Closes the rear of an air ejector and turns the supply air round into four nozzles. Datum: the ejector's rear face, on the nozzles' axis; x across, z up.

- Rear face 100 × 20 mm: supply gallery, 8 mm, at x 0; nozzle bores at x ±17 and ±38, 15.4 mm wide at the mouth.
- M3 threads at x ±27.5, z ±7, 7.5 mm deep.
- 6 bar inside, up to -75 kPa outside; no leakage.
- Each nozzle takes 60 L/min of free air.
- The ejector is pushed, rear first, into a chamber 109 mm wide with its roof at z 13.5 and floor ribs at z -16. This part leads, and must slide on the ribs level with a plate whose underside is at z -14.5.

300 are made a year.

The air has to turn back within a thin cover, so I use drilled passages in a 9.5 mm plate of 6061-T6. A 5 mm hole faces the gallery and each nozzle. A 4.2 mm cross hole, drilled from both ends and tapped M5 for plugs, joins them. Half of the flow, 120 L/min of free air, runs there at about 20 m/s under pressure.

The face seats metal on metal, with 1.5 mm O-rings in grooves 1.2 mm deep round all five openings. Their sealed areas add up to 1,257 mm², so 0.675 MPa pushes with about 850 N, or 210 N on each of four M3 screws. An M3 tightened to 1.1 N m clamps with about 1.8 kN.

The plate is 100 mm wide and reaches from z -14.5 to 10.5. Its underside is thus level with the neighbouring plate and serves as a skid. The leading lower edge is bevelled at 30 degrees, 2 mm high, to ride up onto the ribs.

CAD program (FreeCAD, mm):

```python
"""Distributor. Its cross hole takes the air from the gallery to the four drive nozzles; z = 0 is the sealing face, and y points up: it is the brief's z."""

import math
import FreeCAD as App
import Part
from FreeCAD import Vector

EDGE = 0.3  # broken edges
POINT = 0.5 / math.tan(math.radians(59))  # height of a drill's point over its diameter
M5 = (5, 0.8, 4.2)
CLEAR_M3 = 3.4
CORD, SQUEEZED = 1.5, 1.2  # all O-rings, free and fitted
GROOVE_W = 2
PLUG_RING = 9.5
POCKET_X = 27.5
CHAIN_PITCH = 21
CHAINS = [side * POCKET_X + k * CHAIN_PITCH / 2 for side in (-1, 1) for k in (-1, 1)]
EJECTOR_W = 100
EJECTOR_H = 20
SUPPLY_RING = PLUG_RING
MOUTH_RING = 16
SUPPLY_GROOVE, MOUTH_GROOVE = (bore / 2 + CORD for bore in (SUPPLY_RING, MOUTH_RING))  # outer radii
PLATE_T = 4.5
DISTRIBUTOR_H, DISTRIBUTOR_T = 25, 9.5
SKID = EJECTOR_H / 2 + PLATE_T  # its underside is level with the valve plate's: both slide in on the body's ribs
SKID_LEAD, SKID_ANGLE = 2, 30
FEED_D, FEED_DEPTH = 5, 6.5  # a hole for the gallery, and one for each chain
CROSS_Z = 5.2
CROSS_L = 48.5
CROSS_TAP = 7.5
REAR_SCREWS = [(x, side * 7) for x in (-POCKET_X, POCKET_X) for side in (-1, 1)]
DOWN = Vector(0, 0, -1)


def hole(part, places, way, d, depth, point=False, mouth=0):
    """A hole from each place, flat or with a drill's point, with a 45 degree mouth."""
    for place in places:
        start = Vector(*place)
        tool = Part.makeCylinder(d / 2, depth, start, way)
        if mouth:
            tool = tool.fuse(Part.makeCone(d / 2 + mouth, d / 2, mouth, start, way))
        if point:
            tool = tool.fuse(Part.makeCone(d / 2, 0, d * POINT, start + way * depth, way))
        part = part.cut(tool)
    return part


def face_grooves(part, spots, radius):
    """An O-ring groove round each spot of the sealing face."""
    for x, y in spots:
        base = Vector(x, y, -SQUEEZED)
        ring = Part.makeCylinder(radius, SQUEEZED, base)
        part = part.cut(ring.cut(Part.makeCylinder(radius - GROOVE_W, SQUEEZED, base)))
    return part


chains = [(x, 0) for x in CHAINS]
profile = [(-SKID, 0), (-SKID, SKID_LEAD / math.tan(math.radians(SKID_ANGLE)) - DISTRIBUTOR_T), (SKID_LEAD - SKID, -DISTRIBUTOR_T),
           (DISTRIBUTOR_H - SKID, -DISTRIBUTOR_T), (DISTRIBUTOR_H - SKID, 0)]
points = [Vector(-EJECTOR_W / 2, y, z) for y, z in profile]
distributor = Part.Face(Part.makePolygon(points + points[:1])).extrude(Vector(EJECTOR_W, 0, 0))
distributor = face_grooves(distributor, [(0, 0)], SUPPLY_GROOVE)
distributor = face_grooves(distributor, chains, MOUTH_GROOVE)
distributor = hole(distributor, [(0, 0), *chains], DOWN, FEED_D, FEED_DEPTH, point=True)
for side in (-1, 1):
    end = [(side * EJECTOR_W / 2, 0, -CROSS_Z)]
    inward = Vector(-side, 0, 0)
    distributor = hole(distributor, end, inward, M5[2], CROSS_L, point=True)
    distributor = hole(distributor, end, inward, M5[0], CROSS_TAP, mouth=EDGE)
distributor = hole(distributor, REAR_SCREWS, DOWN, CLEAR_M3, DISTRIBUTOR_T)

result = distributor.removeSplitter()
Part.show(result)
```
